Inside the motorised wrist of a hand controller, a toothed belt runs beside a side plate, and fingers that enter a 49 mm wide window in the cover must not reach its pulleys, though the belt should stay visible. In the wrist's axes (x toward the user, y up from the roll axis, z outward), the plate's face is at z = 24 mm and the 46 mm pulley begins at z = 26 on a shaft at (142, 100); a second 8 mm shaft ends flush with the plate's face at (177, 100). The plate's front edge stands at x = 138 up to y = 55 and from there slants forward to (190, 84). In front of it the cover's inner face lies at x = 144 for y = -6, 146 for y = 14, 151 for y = 34, 160 for y = 54, 180 for y = 74 and 194 for y = 94, and the cover's inside ends at y = 124. The small pulley at (114, -61.7) is ringed by three M3 button heads on a 22 mm circle that shift 1 mm up or down for belt tension, and the cover's 10 mm posts press toward the plate at (100, -94) and (103, 55), each with an M3 screw; four guards are needed a year.

Only 2 mm lies between plate and pulley, so the guard is a flat 1 mm sheet against the plate, with 1 mm left to the pulley. Clear PET keeps the belt in view and is laser-cut in one pass, with no bends.

The outline follows the belt's run, up to 2 mm short of its top over the large pulley, and reaches past the plate's front edge, where a finger from the window would otherwise get round to the pulley.

A 32 mm hole clears the small pulley and the motor's screw heads at both ends of their tension travel: 11 + 2.85 + 1 = 14.9 mm radius against 16. The pulley's shaft passes through a 10 mm hole with 1 mm all round, and a second such hole lies over the other shaft's end.

The guard needs no fasteners of its own. Two 3.4 mm holes let the cover's screws through, and the posts clamp the sheet to the plate.

The model, in CadQuery:

```python
"""Belt guard. A clear sheet between the side plate and the belt, which keeps fingers in the cover's window off the pulleys.
x and y are the wrist's; z = 0 is the plate's face, which is z = 24 in the wrist's axes"""

import cadquery as cq

CLEAR = {2: 2.4, 2.5: 2.9, 3: 3.4, 4: 4.5, 5: 5.5, 6: 6.6, 8: 9}
TILT_AXES = [(142, 100), (177, 100)]
TILT_MOTOR = (114, -61.7)
BELT_GUARD_T = 1
SHELL_SCREWS = [(100, -94), (103, 55)]


def outline(corners, thickness):
    """A sheet through (x, y) or (x, y, corner radius)."""
    sheet = cq.Workplane("XY").polyline([c[:2] for c in corners]).close().extrude(thickness)
    for x, y, r in (c for c in corners if len(c) == 3):
        sheet = sheet.edges(cq.selectors.NearestToPointSelector((x, y, thickness / 2))).fillet(r)
    return sheet


part = outline([(92, -101, 3), (130, -101, 5), (141, -80), (142.5, 0), (148.5, 34), (157, 54), (176, 74), (190, 94, 8), (189, 112, 8), (176, 122, 8),
                (125, 122, 6), (108, 96), (92, 72, 8)], BELT_GUARD_T)
for centres, d in (([TILT_MOTOR], 32), (TILT_AXES, 10), (SHELL_SCREWS, CLEAR[3])):
    part = part.faces(">Z").workplane(origin=(0, 0, 0)).pushPoints(centres).hole(d)

result = part
```
